We need something to clamp a ball bearing's outer ring into a motor's front bracket, so that the shaft can't move along its axis.

The ring is 62 mm outside and stands 0.15 mm proud of the bracket's face. Take the ring's face as datum. The inner ring, 40.2 mm outside, and a 37 mm shaft collar turn inside it and must not be touched. The bracket offers three M3 threads at 36 mm radius, 120° apart. The motor's coil ends stand all round, from 45 mm radius outward. A spinning plate passes 6 mm behind the datum, so the piece and its pan-head screws, 2.4 mm high, must stay well under that.

The axial load is 98 N, either way. It is dry inside, with some grease, and warm. Yearly need: 60,000.

A flat ring is enough. One stroke of a compound die cuts the bore, the rim and three 3.4 mm holes from DC01 sheet, and zinc keeps it from rusting.

The bore is 54 mm, so the plate covers the outer 4 mm of the bearing's ring and stays 6.9 mm clear of the inner ring all round. The 82 mm rim leaves 4 mm to the coil ends and 3.3 mm of steel outside each screw hole.

At 98 N each screw's share is only 33 N, far below its clamping force. The plate is 1.52 mm thick, and the screws pull it down over the 0.15 mm step, so it presses on the ring like a stiff spring. With the heads it stands 3.9 mm high, about 2 mm short of the spinning plate.

The part in build123d (millimetres):

```python
"""Bearing retainer."""

import math
from build123d import *

CUT = Mode.SUBTRACT
CLEAR = {2.5: 2.9, 3: 3.4, 4: 4.5, 6: 6.6}
RETAINER_D = 82
RETAINER_BORE = 54
RETAINER_T = 1.52
RETAINER_SCREW_R = 36
RETAINER_SCREWS = (0, 120, 240)


def swung(point, angle):
    c, s = math.cos(math.radians(angle)), math.sin(math.radians(angle))
    return point[0] * c - point[1] * s, point[0] * s + point[1] * c


def on_circle(r, angles):
    return [swung((r, 0), a) for a in angles]


with BuildPart() as retainer:
    with BuildSketch():
        Circle(RETAINER_D / 2)
        Circle(RETAINER_BORE / 2, mode=CUT)
        with Locations(*on_circle(RETAINER_SCREW_R, RETAINER_SCREWS)):
            Circle(CLEAR[3] / 2, mode=CUT)
    extrude(amount=RETAINER_T)

result = retainer.part
```
